Two hollow aluminium beams carry the conveyor of a soldering machine. Their lower ends stick out of the cabinet beside the place where the operator loads boards, and each needs closing.

- Beam: extruded 6063-T6, 40 mm wide and 80 mm high outside, with corner radii of 2 mm.
- Its hollow starts 12 mm above the beam's underside and ends 8 mm below its top. It is 28 mm wide in the lower part and 16 mm in the upper part.
- The beam's far end stays open.
- No edge or gap may catch a sleeve or a hand, and the closure must not come loose in years of wiping with alcohol.
- The beam is left as bare aluminium.
- No load but a knock.
- 240 a year.

A push-in plug would leave a rim and could work loose, so the end is closed for good by a plate welded over it and ground flush with the beam's sides.

The plate is laser cut from 3 mm 5052-H32 sheet, an alloy that welds well to 6063. Its outline repeats the beam's, 40 × 80 mm with 2 mm corners, so after grinding there is no step to catch a sleeve. The rim round the plate's outer face is rounded to a radius of 1 mm all round when the weld is ground, because a square, sharp edge there could still catch a sleeve or scratch a hand. The other 2 mm of the plate's edge stay flush with the beam's sides and take the weld.

The beam's end face gives it a land at least 6 mm wide all round the hollow. At 3 mm the sheet is thick enough to take the weld along its edge and the grinding after it.

It has no holes.

CAD program (build123d, mm):

```python
"""Beam cap. Welded over the beam's end in the entry opening, and ground flush."""

import math
from build123d import *

BEAM_W = 40
BEAM_H = 80
BEAM_CAP_T = 3
BEAM_CAP_R = 1  # round the rim of its outer face
UP = (0, 0, 1)
RIGHT = (1, 0, 0)
REAR = (0, 1, 0)


def outline(*points):
    """A face through corners (a, b) or (a, b, radius)."""
    spots, ends, edges = [Vector(p[0], p[1]) for p in points], [], []
    for k, (p, spot) in enumerate(zip(points, spots)):
        back, on = (spots[k - 1] - spot).normalized(), (spots[(k + 1) % len(spots)] - spot).normalized()
        radius, half = p[2] if len(p) > 2 else 0, math.radians(back.get_angle(on)) / 2
        ends.append((spot + back * radius / math.tan(half), spot + on * radius / math.tan(half)))
        if radius:
            edges.append(Edge.make_three_point_arc(ends[k][0], spot + (back + on).normalized() * (radius / math.sin(half) - radius), ends[k][1]))
    edges += [Edge.make_line(a[1], b[0]) for a, b in zip(ends, ends[1:] + ends[:1]) if (a[1] - b[0]).length > 1e-6]
    return Face(Wire.combine(edges)[0])


def oblong(a0, a1, b0, b1, radius=0):
    return outline((a0, b0, radius), (a1, b0, radius), (a1, b1, radius), (a0, b1, radius))


def centred(w, h, radius=0):
    return oblong(-w / 2, w / 2, -h / 2, h / 2, radius)


def prism(face, axis, start, end, mode=Mode.ADD):
    """Extrudes a face along an axis. The face is drawn in (y, z) for "x", (x, z) for "y" and (x, y) for "z"."""
    plane, way = {"x": (Plane.YZ, RIGHT), "y": (Plane.XZ, REAR), "z": (Plane.XY, UP)}[axis]
    extrude(face.moved(Location(Vector(way) * start) * plane.location), amount=end - start, dir=way, mode=mode)


with BuildPart() as cap:
    prism(centred(BEAM_W, BEAM_H, 2), "z", 0, BEAM_CAP_T)
    fillet(cap.edges().group_by(Axis.Z)[-1], BEAM_CAP_R)  # when the weld is ground

result = cap.part
```
